- Keeps two thin frame plates of a drone at their distance where their inner edges are free, so that neither buckles.
- The plates are 1.5 mm thick with 50 mm between their inner faces. Each has a 4.5 mm hole on the post's axis.
- Six of the places lie on a 143 mm radius round a payload tube of 134 mm radius; two lie beside the battery bays.
- Push or pull along the axis: about 50 N, taken as 2% of the 2.6 kN that an arm puts into a plate.
- Vibration at up to 75 turns a second; some damp.
- Yearly need: 960.

A 50 N axial load asks for almost no section, so the thread decides the diameter. I choose M4 to suit the plates' holes, and 8 mm round bar leaves 2 mm of wall round it. The weakest section is then 37.7 mm², and 50 N gives 1.3 MPa. On the 143 mm circle the post still stands 5 mm clear of the payload tube.

The length is the plates' distance, 50 mm, faced at both ends. Both ends are tapped 11 mm deep, so the post has no right way up and a screw from each side holds it. A 0.3 mm chamfer takes the burr off the rims that bear on the plates.

It is turned from 6061-T6 bar, which is light, threads cleanly and needs only facing, drilling and tapping.

The part in build123d (millimetres):

```python
"""Plate post."""

from build123d import *

PITCH = {3: 0.5, 4: 0.7, 5: 0.8, 6: 1.0}
THREAD_L = 9  # the post is tapped 2 mm deeper than this
RIM_H = 50
POST_D = 8
UP, DOWN = (Align.CENTER, Align.CENTER, Align.MIN), (Align.CENTER, Align.CENTER, Align.MAX)


def facing(origin, way):
    """A place whose z axis points this way: the mouth of a hole, the seat of a screw."""
    return Plane(origin, z_dir=way).location


def bore(d, depth):
    Cylinder(d / 2, depth, align=DOWN, mode=Mode.SUBTRACT)


def tapped(d, depth):
    """A blind thread, with its core hole two pitches deeper."""
    bore(d, depth)
    bore(d - PITCH[d], depth + 2 * PITCH[d])


d = POST_D
length = RIM_H

with BuildPart() as bar:
    Cylinder(d / 2, length, align=UP)
    chamfer(bar.edges().filter_by(GeomType.CIRCLE), 0.3)
    with Locations(facing((0, 0, 0), (0, 0, -1)), Pos(0, 0, length)):
        tapped(4, THREAD_L + 2)

result = bar.part
```
